This part fixes the shoulder servo of a light robot arm to its turntable; 50 are needed a year. Datum: the shoulder axis, which runs level from side to side. Sizes in mm.

1. The servo is 48 wide along the axis and 30 high. It reaches 15 ahead of the axis and 50 behind. Each side has M3 threads 21 and 43 behind the axis, 9.5 above and below it.
2. Horns of 24 diameter turn on both sides and stand out by 5. The arm's fork swings on them, with its inner faces 58 apart.
3. The turntable's top is 20 below the axis. It has four M3 threads in a 24 square, centred 35 behind the axis.
4. The servo can push with 6.8 N m.

The servo has threads on both sides and the turntable lies below, so a channel open at the top joins them. It is laser-cut from 2 mm 5052, bent twice and anodised.

The legs stand 48 mm apart inside and rise level with the servo's top. Outside they measure 52 mm, which leaves 3 mm to the fork on each side, enough for low screw heads. They end 14 mm behind the axis, 2 mm short of the turning horns. The channel is 38 mm long, from there to 2 mm behind the servo.

The servo's underside is 3 mm above the web, which leaves room for the heads of the turntable screws.

At 6.8 N m each of the eight side screws, 14.5 mm from their common centre, carries 6,800 / (8 × 14.5) = 59 N. On 3 × 2 mm of sheet that is 10 MPa. Each leg also has a 9 mm hole between its screws.

The model, in OpenSCAD:

```openscad
// Shoulder holder.

$fn = 96;

CLEAR_3 = 3.4;
THIN = 2;
BASE_X = 18;
DECK_TOP = 317;
HOLDER_SCREWS = 24;
SHOULDER_X = 53;
SHOULDER_Z = 337;
BIG_BACK = 50;
BIG_NOSE = 15;
BIG_HALF = 24;
BIG_HORN = 24;
BIG_HOLES = [for (x = [-21, -43], z = [-9.5, 9.5]) [x, z]];
BOSS = 9;
eps = 0.1;

SEAT_WEB = SHOULDER_Z - DECK_TOP - THIN;
SEAT_SPAN = [-BIG_BACK - 2, -BIG_HORN / 2 - 2];

// The space inside a channel, with its corners rounded by one thickness; it runs on past the tips.
module channel_inside(web, tips, half) {
    offset(r = THIN) offset(delta = -THIN)
        translate([-half, -web])
            square([2 * half, web + tips + 3 * THIN]);
}

// Section of a 2 mm channel: its web's inside at y = -web, its legs' insides at x = +-half, up to y = tips.
module channel(web, tips, half) {
    intersection() {
        difference() {
            offset(r = THIN) channel_inside(web, tips, half);
            channel_inside(web, tips, half);
        }
        translate([-half - 2 * THIN, -web - 2 * THIN])
            square([2 * half + 4 * THIN, web + tips + 2 * THIN]);
    }
}

// The holes in a leg that holds a servo's case.
module holder_leg(holes, screw, boss) {
    for (p = holes)
        translate(p) circle(d = screw);
    translate([(holes[0][0] + holes[len(holes) - 1][0]) / 2, 0])
        circle(d = boss);
}

module shoulder_holder() {
    difference() {
        translate([SEAT_SPAN[0], 0, 0])
            rotate([90, 0, 90])
                linear_extrude(SEAT_SPAN[1] - SEAT_SPAN[0])
                    channel(SEAT_WEB, BIG_NOSE, BIG_HALF);

        rotate([90, 0, 0])
            linear_extrude(4 * BIG_HALF, center = true)
                holder_leg(BIG_HOLES, CLEAR_3, BOSS);

        for (x = [-1, 1], y = [-1, 1])
            translate([BASE_X - SHOULDER_X + x * HOLDER_SCREWS / 2, y * HOLDER_SCREWS / 2, -SEAT_WEB - THIN - eps])
                cylinder(d = CLEAR_3, h = THIN + 2 * eps);
    }
}

shoulder_holder();
```
